The drone's avionics hatch closes on a foam seal. Along its rear edge the seal has to run over the top of a plywood bulkhead, and it needs something firm to press against. That's your part.

Datum: the pod's centre plane and its parting plane, z up. Here the pod's outside is a superellipse of half width 185.5 mm, height 107.1 mm and exponent 3, with 2° of draft. The hatch is 1.6 mm thick. The foam is 4 mm thick and 6 mm wide, and must be squeezed to 2.7 mm. Your part lies against the bulkhead's front face and stands on another coaming whose top is at z 4. Wiring passes the bulkhead in 10 mm holes at z 84.8, x 0 and ±45; keep clear of them. Rain outside, IP54. 40 a year.

The seal fixes the outer edge: 1.6 mm of hatch and 2.7 mm of squeezed foam put it 4.3 mm inside the pod's surface at the crown and the feet. The curve is drawn with half width and height each 4.3 mm less, so on the shoulders it lies up to 4.7 mm inside. The foam has about 3.1 mm there and is squeezed by only about a fifth instead of a third, so the part as drawn misses the 2.7 mm. The outer edge must be redrawn as a true parallel to the pod's curve, 4.3 mm inside it all the way round.

Birch plywood, 6 mm thick, matches the foam's width and glues to the bulkhead with the same adhesive. Laser cutting gives the curve directly, with no bending or fitting, and varnish keeps damp out of the edges.

The arch is 7.6 mm wide. At the crown its inner edge lies at z 95.2, and the wiring holes end at 89.8, so about 5 mm stays free. The load is only the foam's pressure, which the glued face passes into the bulkhead. Both feet are cut flat at z 4, so that the arch stands on the lower coaming and the sealing line has no step.

The part in CadQuery (millimetres):

```python
"""Arch coaming, drawn flat: y here is the brief's z, and z runs forward from the middle of the plywood."""

import math
import cadquery as cq

THICK_PLY = 6
BULKHEAD_PLY = 9
NOSE_Y = -1180
POD_ROWS = [(NOSE_Y, 0, 0, 0, 2.4, 2.2), (-1150, 69, 84, 52, 2.4, 2.2), (-1100, 110, 130, 83, 2.5, 2.2), (-1030, 146, 163, 110, 2.6, 2.2),
            (-950, 172, 181, 129, 2.8, 2.2), (-850, 192, 189, 145, 3.0, 2.2), (-750, 202, 190, 152, 3.2, 2.2), (-620, 206, 190, 150, 3.5, 2.3),
            (-500, 203, 190, 139, 3.7, 2.5), (-380, 194, 190, 120, 3.9, 2.8), (-250, 181, 190, 102, 4, 3.1), (-100, 170, 190, 94, 4, 3.2),
            (200, 153, 190, 88, 4, 3.2), (550, 133, 190, 81, 4, 3.2), (900, 113, 190, 74, 4, 3.2)]
POD_WALL = 1.6
POD_DRAFT = math.tan(math.radians(2))
BAY_FRAME_Y = -630
FRONT_BULKHEAD_Y = -290
SILL_Z = -8
SEAL_W, SEAL_SQUEEZE, COAMING_W = 4, 1.3, 3.8


def between(rows, x):
    """The other columns of rows at x, on curves that pass through the rows and never overshoot them."""
    k = min(max(sum(r[0] <= x for r in rows) - 1, 0), len(rows) - 2)
    step = rows[k + 1][0] - rows[k][0]
    t = (x - rows[k][0]) / step

    def slope(i, column):
        p, q = ((rows[j + 1][column] - rows[j][column]) / (rows[j + 1][0] - rows[j][0]) for j in (max(i - 1, 0), min(i, len(rows) - 2)))
        return 2 * p * q / (p + q) if p * q > 0 else 0

    return [(1 + 2 * t) * (1 - t) ** 2 * rows[k][c] + t * t * (3 - 2 * t) * rows[k + 1][c]
            + t * (1 - t) * step * ((1 - t) * slope(k, c) - t * slope(k + 1, c)) for c in range(1, len(rows[0]))]


def rounded_size(rows, y, wall, sizes):
    """A row of a body with a round nose, at y; its first sizes are taken in by wall, square to the surface."""
    table = [(math.sqrt(r[0] - rows[0][0]), *r[1:]) for r in rows]
    at = lambda v: between(table, math.sqrt(max(v - rows[0][0], 0)))
    row = at(y)
    if wall:
        around = [(at(y + wall * math.sin(a)), wall * math.cos(a)) for a in map(math.radians, range(-90, 91, 5))]
        row[:sizes] = [min(r[c] - across for r, across in around) for c in range(sizes)]
    return row


def arch(half, high, fullness=2.0, draft=0.0):
    """Half a superellipse from +x over its crown to -x. It leans in by draft."""
    turns, points = [math.pi * k / 20 for k in range(21)], []
    for a in turns:
        c, s = math.cos(a), abs(math.sin(a))
        r = (abs(c) ** fullness + s ** fullness) ** (-1 / fullness)
        points.append(((half - draft * high * s * r) * c * r, high * s * r))
    tangents = [(-draft * high, high), (-draft * high, -high)]
    return cq.Workplane("XY").spline(points, tangents=tangents, parameters=turns, scale=False)


def pod_size(y, wall=0.0):
    return rounded_size(POD_ROWS, y, wall, 3)


def pod_profile(y, thickness, wall):
    """The upper outline of a frame at y, taken at its smaller face."""
    y += math.copysign(thickness / 2, y - BAY_FRAME_Y)
    half, _, height, _, above = pod_size(y, wall)
    return arch(half, height, above, POD_DRAFT).close()


SEAL_FACES = (POD_WALL - SEAL_SQUEEZE, POD_WALL - SEAL_SQUEEZE + SEAL_W)
COAMING_FACES = (SEAL_FACES[1], SEAL_FACES[1] + COAMING_W)
SEAL_Z, ARCH_Y = SILL_Z + THICK_PLY, FRONT_BULKHEAD_Y - (BULKHEAD_PLY + THICK_PLY) / 2
outer = COAMING_FACES[0]
inner = COAMING_FACES[1] + COAMING_W

strip = pod_profile(ARCH_Y, THICK_PLY / 3, outer).extrude(THICK_PLY / 2, both=True)
opening = pod_profile(ARCH_Y, THICK_PLY / 3, inner).extrude(THICK_PLY / 2, both=True)
below_seal = cq.Workplane("XY", origin=(0, SEAL_Z + THICK_PLY - 300 / 2, 0)).box(500, 300, 2 * THICK_PLY)

result = strip.cut(opening).cut(below_seal)
```
